This part holds the fixed axle of a robot's hub motor and slides with it on two upright rods. Datum: the axle's centre.

Neighbours
- Rods 12 mm, 55 mm before and behind the axle. On each run two flanged bronze bushes, 18 mm outside, 20 long including a 3 mm flange of 24 mm.
- A rubber stop meets the lower flange, whose face is 2 mm below the datum. A spring stands on the upper flange, whose face is 78 mm above it.
- Axle 15 mm with two level flats 13 mm apart. A separate 13 mm thick clamp closes on it from below, with 2 mm left between the two.
- Across the rods' plane there is room for 14 mm inboard and 17 mm outboard.

Loads
- 255 N from the tyre, 42.5 mm outboard of the rods; 11 N m of motor torque on the axle.
- The slide must not jam.

600 a year.

A wheel load beside the rods tilts the slide, so bush spacing decides whether it moves. With the bushes at the very ends they span 80 mm, and at a friction coefficient of 0.15 the loss is 2 × 0.15 × 42.5/80 = 16% of the load. Half that height would double it.

The body is a U milled from 6061-T6, 140 × 26 × 74 mm. Both 18 mm bores are reamed in the first set-up, so they stay parallel. The 26 mm width covers the 24 mm flanges and leaves 4 mm of wall beside the bores.

Between the legs only a 21 mm bridge remains. Two M6 × 35 screws stand on it, 15 mm either side of the axle, and pull up the clamp; a key reaches them from above.

The axle's flat lies in a seat 15.1 mm wide and 5.5 mm deep. At 11 N m the flat's edge presses with about 2.2 kN on some 97 mm², or 23 MPa on average.

CAD program (CadQuery, mm):

```python
"""Carrier. z = 0 is its underside, 1 mm above the axle's centre; x runs from rod to rod."""

import cadquery as cq

CLEAR = {2: 2.4, 3: 3.4, 4: 4.5, 5: 5.5, 6: 6.6, 8: 9}  # clearance holes, ISO 273
AXLE_D = 15
AXLE_FLATS = 13
ROD_Y = 55
BLOCK_L = 140
CARRIER_W = 26
CARRIER_H = 74
BRIDGE_H = 21
BRIDGE_L = 82
CLAMP_GAP = 2
CLAMP_SCREW_Y = 15
BUSH_D = 18
AXLE_SEAT = (AXLE_D + 0.1, (AXLE_FLATS - CLAMP_GAP) / 2)  # width and depth
LOW = (True, True, False)

opening = cq.Workplane("XY", origin=(0, 0, BRIDGE_H)).box(BRIDGE_L, CARRIER_W, CARRIER_H, centered=LOW)
seat = cq.Workplane("XY").box(AXLE_SEAT[0], CARRIER_W, AXLE_SEAT[1], centered=LOW)  # seat for the axle's flat

carrier = (
    cq.Workplane("XY")
    .box(BLOCK_L, CARRIER_W, CARRIER_H, centered=LOW)
    .cut(opening)
    .cut(seat)
    .faces("<Z")
    .workplane(origin=(0, 0, 0))
    .rarray(2 * ROD_Y, 1, 2, 1)
    .hole(BUSH_D)  # H7 for the bushes
    .edges("%CIRCLE")
    .chamfer(0.5)
    .faces("<Z")
    .workplane(origin=(0, 0, 0))
    .rarray(2 * CLAMP_SCREW_Y, 1, 2, 1)
    .hole(CLEAR[6])
)

result = carrier
```
